An energy chain feeds a shuttle that moves 275 mm each way above a 3 mm sheet floor. The chain's loop is 111 mm high, but only 55 mm lies between the floor's top and the shuttle, so the loop dips through an opening in the floor and needs something to lie in below. Set the datum on the floor's underside, on the chain's centre line, at the fixed end link. The chain is 58 mm wide and its end link 68 mm, with two M4 screws at x ±28. The chain must lie 53 mm below the datum. The opening is 68 mm wide and runs from 44 to 356 mm; the bend comes as far as 349 mm. Studs M4 point down at x ±50, at 2, 168 and 334 mm. Cables arrive at chain level from behind the fixed end. Chain and cables weigh under 2 kg. We build 60 a year.

What is asked for is a channel at a set depth, open where the cables come in. I bend it from one laser-cut blank of 1.9 mm DC01 and powder coat it.

The section is a hat. The inside is 72 mm wide, which leaves 7 mm beside the chain and 2 mm beside its end link. It is 53 mm deep, as the loop asks. Flanges of 23 mm turn outward under the floor and take the six studs in 5.5 mm holes.

The channel is 372 mm long, from 16 mm behind the fixed end to the far edge of the opening. With open ends, fingers could reach in from below the floor while the shuttle runs, and the bend closes to 7 mm from the opening's far edge and to under 15 mm from its near edge, where a finger needs 25 mm. So each end has a flap, folded from the same blank, and the part needs no corner welds.

The far flap is 66 mm wide and folded up 50 mm from the bottom, just beyond the channel's end. The bend stops about 10 mm short of it. The flap at the cable end is folded across from a side wall, from 13 to 48 mm above the bottom. The cables run straight in under it at chain level, with their tops 11 mm above the bottom. The end link stands about 7 mm behind this flap and is 10 mm high at its sides and 15 mm in the middle, so the way up between them is under 8 mm. For such a slot ISO 13857 asks for 20 mm to the danger, and the opening's near edge is 63 mm away. The other gaps round the flaps are 5 mm at most.

The end link is screwed into two clinch nuts pressed into the bottom, since 1.9 mm of sheet is too thin for a good M4 thread.

CAD program (CadQuery, mm):

```python
"""Chain trough, drawn in the machine's coordinates: the brief's datum lies at (-541, -116, 680), and its lengths run toward -y."""

import cadquery as cq

Z = cq.Vector(0, 0, 1)

WALL = 1.9
EDGE_BREAK = 0.3  # blanks too large to tumble are brushed: outline and openings
WIDE = {4: 5.5, 5: 6.5, 6: 8, 8: 10}  # clearance holes across bends, and for setting
CLINCH_HOLE = 5.4
CHAIN_R = 48
CHAIN_H = 15
CHAIN_END_SCREWS = [(-28, 0), (28, 0)]
BUSH_H = 26
FLOOR_Z = 680
TRACK_Z = 712
CHAIN_X = -541
TROUGH_Y = (-472, -100)
TROUGH_HALF = 36
TROUGH_Z = TRACK_Z + BUSH_H - CHAIN_H - 2 * CHAIN_R
FLAP_OUT, CABLE_WAY = 1.5 * WALL, 13  # from the channel's ends to the flaps' inner faces; height left for the cables
TROUGH_STUDS = [(x, y) for x in (-TROUGH_HALF - 14, TROUGH_HALF + 14) for y in (-450, -284, -118)]
TROUGH_END_AT = (CHAIN_X, -116, TROUGH_Z)


def folded(plane, line, t, length):
    """Sheet along a line of square corners, its thickness to the left, each bend at an inside radius of t."""
    line = [cq.Vector(*p) for p in line]
    ways = [(b - a).normalized() for a, b in zip(line, line[1:])]
    right, left = [], []
    for p, before, after in zip(line, ways[:1] + ways, ways + ways[-1:]):
        q = p + Z.cross(before + after) * (t / (1 + before.dot(after)))
        turn = before.cross(after).z
        radii = (0, 0) if abs(turn) < 1e-6 else (2 * t, t) if turn > 0 else (t, 2 * t)
        right.append((p, radii[0]))
        left.append((q, radii[1]))
    outline = right + left[::-1]

    sheet = cq.Workplane(plane).moveTo(outline[0][0].x, outline[0][0].y)
    for (a, _), (p, radius), (b, _) in zip(outline, outline[1:], outline[2:] + outline[:1]):
        if radius:
            start = p + (a - p).normalized() * radius
            end = p + (b - p).normalized() * radius
            sheet = sheet.lineTo(start.x, start.y).tangentArcPoint((end.x, end.y), relative=False)
        else:
            sheet = sheet.lineTo(p.x, p.y)
    return sheet.close().extrude(length)


half = [(TROUGH_HALF + 23, FLOOR_Z), (TROUGH_HALF, FLOOR_Z), (TROUGH_HALF, TROUGH_Z)]
far, near, side = TROUGH_Y[0] - FLAP_OUT, TROUGH_Y[1] + FLAP_OUT, CHAIN_X - TROUGH_HALF

channel = folded(
    cq.Plane.named("XZ", origin=(0, TROUGH_Y[1], 0)),
    [(CHAIN_X + s * x, z) for s in (1, -1) for x, z in half[::s]],
    WALL,
    TROUGH_Y[1] - TROUGH_Y[0],
)
# Two flaps keep fingers from the chain; the cables pass under the second
far_flap = folded(
    cq.Plane.named("YZ", origin=(CHAIN_X - 33, 0, 0)),
    [(TROUGH_Y[0] + 1, TROUGH_Z), (far, TROUGH_Z), (far, TROUGH_Z + 50)],
    WALL,
    66,
)
near_flap = folded(
    cq.Plane.named("XY", origin=(0, 0, TROUGH_Z + CABLE_WAY)),
    [(side, TROUGH_Y[1] - 1), (side, near), (CHAIN_X + TROUGH_HALF - 2, near)],
    WALL,
    48 - CABLE_WAY,
)
trough = channel.union(far_flap).union(near_flap)

# The narrow flat faces are the sheet's cut edges; their corners across the thickness stay sharp
trough = (
    trough.faces("%PLANE")
    .filter(lambda f: f.Area() < 1000)
    .edges()
    .filter(lambda e: abs(e.Length() - WALL) > 0.001)
    .chamfer(EDGE_BREAK)
)

trough = (
    trough.copyWorkplane(cq.Workplane("XY", origin=(CHAIN_X, 0, FLOOR_Z)))
    .pushPoints(TROUGH_STUDS)
    .circle(WIDE[4] / 2)
    .cutBlind(-WALL)
)
trough = (
    trough.copyWorkplane(cq.Workplane("XY", origin=TROUGH_END_AT))
    .pushPoints(CHAIN_END_SCREWS)
    .circle(CLINCH_HOLE / 2)
    .cutBlind(-WALL)
)

result = trough
```
